A geared wheel motor needs a turning housing that holds its ring gear and carries wheel and brake disc. Positions run outward from the wheel's middle plane.
- Bearing 55 outside, 13 wide, from -20; lip seal 52 x 7 inboard of it.
- Brake disc: register 80, five M8 on a 100 circle, face at -26.
- Steel ring gear: 203 outside, from 8 to 24, with eight M5 threads and two 4 mm dowels on a 194 circle.
- Motor cover: spigot 204, ten M6 on 232. Wheel rim: register 246, ten M8 on 230. Both seat at 32.
- A fixed gear carrier, 132 across, has its inner face at -2.
- Loads: 1.7 kN on the wheel, 1.2 kN sideways, 150 N m through the ring.
- It runs up to 45 degrees warmer than when assembled, in spray, and holds grease.
- 400 a year.

A solid blank of this size weighs 8 kg and most of it would become chips, so the shell is sand cast in A356 and turned all over. Turning also lets the floor be cast thick, to feed the heavy places, and thinned afterwards.

The finished floor is 6 mm, 2 mm clear of the carrier. It thickens to 18 mm under the ring gear, where countersunk M5 screws come through from the back. Eight at 6 kN, with friction of 0.12 at 97 mm, hold 8 x 6 x 0.12 x 97 = 559 N m, against 150. The press fit and dowels only locate the ring, because warm aluminium lets go of steel.

The bearing's seat is 0.03 mm under size for the same reason. At 45 degrees warmer it opens by about 0.024 mm relative to the steel, which leaves 0.006 mm of grip on a bearing of full size. But P7 lets the seat be only 0.021 mm under size, and the bearing may be 0.013 mm under 55: that pair is 0.016 mm loose when warm, so the outer ring must be set with retaining compound.

The seal's 52 mm bore stops at -21.5, so that a lip 1.5 mm thick and 50 mm in bore stands between seal and bearing. A 52 mm bore right up to the bearing would leave a shoulder of 1.5 mm, of which the bearing's rounded corner takes 1 to 1.5 mm, so at worst nothing would be left to bear the sideways load. With the lip the shoulder is 2.5 mm high, and at least 1 mm of it bears; the bearing asks for a bore of 50.4 mm at most. Even if the lip took all of the 1.2 kN, the shear at its root would be only 1200 / (3.14 x 52 x 1.5) = 5 N/mm2.

The flange is 16 mm thick, which gives the wheel's M8 screws nearly two diameters of thread in soft metal. Seats are masked when the outside is powder coated.

The part in CadQuery (millimetres):

```python
"""Motor shell."""

import math
import cadquery as cq

DISC_T = 4
DISC_BORE = 80
DISC_S = -26
HUB_PCD, HUB_BOLTS = 100, 5  # standard wheel and disc pattern 5 x 100
GEAR_S = (8, 24)
RING_D = 203
RING_PRESS_S = 20
RING_DOWEL_R = 97
RING_SCREWS = 8  # M5 at 6 kN each, set with sealant: they clamp the ring to the shell's floor, which holds 550 N m by friction, warm or cold
SPIGOT_SEAT_D, MOTOR_R, MOTOR_BOLT_R, MOTOR_BOLTS = 204, 123, 116, 10
RIM_BOLT_R = 115
SHELL_FLANGE_S = (16, 32)
COVER_RIBS = 20
CLEAR = {3: 3.4, 4: 4.5, 5: 5.5, 6: 6.6, 8: 9, 10: 11}  # clearance holes
WHEEL_TIGHT = 0.015  # on the radius: P7, where an outer ring turns with its wheel in light alloy; set with retaining compound, because the loose end of P7 lets go 45 degrees warmer


def polar(r, degrees):
    return (r * math.cos(math.radians(degrees)), r * math.sin(math.radians(degrees)))


def circle_of(r, count, start=0):
    return [polar(r, start + 360 * k / count) for k in range(count)]


def half_section(points):
    """(radius, z) points of a round piece."""
    return cq.Workplane("XZ").polyline(points).close()


def level(z, up=True):
    """A workplane at height z that faces up or down."""
    return cq.Workplane(cq.Plane((0, 0, z), (1, 0, 0), (0, 0, 1 if up else -1)))


SCREW_HEADS = {  # diameter (across flats on a hexagon), height, key
    "ISO4762": {6: (10, 6, 5), 8: (13, 8, 6), 10: (16, 10, 8)},
    "ISO7380": {3: (5.7, 1.65, 2), 5: (9.5, 2.75, 3), 6: (10.5, 3.3, 4), 8: (14, 4.4, 5)},
    "ISO4017": {6: (10, 4, 0), 8: (13, 5.3, 0), 10: (16, 6.4, 0)},
    "ISO10642": {4: (8.96, 2.48, 2.5), 5: (11.2, 3.1, 3)},
}
MOTOR_HOLES = circle_of(MOTOR_BOLT_R, MOTOR_BOLTS, 180 / COVER_RIBS)
RIM_LUG_ANGLE = 3 * 180 / COVER_RIBS  # lugs and cover screws take the gaps between the ribs in turn
RIM_HOLES = circle_of(RIM_BOLT_R, MOTOR_BOLTS, RIM_LUG_ANGLE)
DISC_TAP_DEPTH = 14
DISC_HOLES = circle_of(HUB_PCD / 2, HUB_BOLTS, 180 / HUB_BOLTS)
INNER_BEARING_S = -20
LIP_R, LIP_S = 25, INNER_BEARING_S - 1.5  # between seal and bearing: the seal's bore alone would leave too low a shoulder for the bearing's rounded corner
RING_DOWELS, RING_HOLES = circle_of(RING_DOWEL_R, 2), circle_of(RING_DOWEL_R, RING_SCREWS, 180 / RING_SCREWS)
SHELL_BACK, SHELL_UNDERSIDE, RING_SCREW_HEAD = DISC_S - DISC_T, -10, SCREW_HEADS["ISO10642"][5][0]
SHELL_OUTSIDE = [(DISC_BORE / 2 - 0.5, SHELL_BACK), (DISC_BORE / 2, SHELL_BACK + 0.5), (DISC_BORE / 2, DISC_S), (59, DISC_S), (60, DISC_S + 1), (60, SHELL_UNDERSIDE), (104, SHELL_UNDERSIDE), (108, SHELL_UNDERSIDE + 4), (108, SHELL_FLANGE_S[0]),
                 (MOTOR_R, SHELL_FLANGE_S[0]), (MOTOR_R, SHELL_FLANGE_S[1] - 0.5), (MOTOR_R - 0.5, SHELL_FLANGE_S[1])]
SHELL_INSIDE = [(SPIGOT_SEAT_D / 2 + 0.6, SHELL_FLANGE_S[1]), (SPIGOT_SEAT_D / 2, SHELL_FLANGE_S[1] - 1.5), (SPIGOT_SEAT_D / 2, RING_PRESS_S + 1), (RING_D / 2, RING_PRESS_S), (RING_D / 2, GEAR_S[0]),
                (92, GEAR_S[0]), (92, -1), (89, -4), (28, -4), (27.5 - WHEEL_TIGHT, -4.5), (27.5 - WHEEL_TIGHT, INNER_BEARING_S),
                (LIP_R, INNER_BEARING_S), (LIP_R, LIP_S), (26, LIP_S), (26, SHELL_BACK + 1), (26.5, SHELL_BACK)]


def make_motor_shell():
    """Sand cast and turned all over. Holds seal, inner bearing and ring gear, and carries disc and rim."""
    return (
        half_section(SHELL_OUTSIDE + SHELL_INSIDE)
        .revolve(360, (0, 0, 0), (0, 1, 0))
        .copyWorkplane(level(SHELL_FLANGE_S[1]))
        .pushPoints(MOTOR_HOLES)
        .hole(6)
        .pushPoints(RIM_HOLES)
        .hole(8)
        .copyWorkplane(level(DISC_S, up=False))
        .pushPoints(DISC_HOLES)
        .cboreHole(6.8, 8, DISC_TAP_DEPTH, DISC_TAP_DEPTH + 3)
        .copyWorkplane(level(GEAR_S[0]))
        .pushPoints(RING_DOWELS)
        .hole(4, 9)
        .copyWorkplane(level(SHELL_UNDERSIDE, up=False))
        .pushPoints(RING_HOLES)
        .cskHole(CLEAR[5], RING_SCREW_HEAD, 90, GEAR_S[0] - SHELL_UNDERSIDE)
    )


result = make_motor_shell()
```
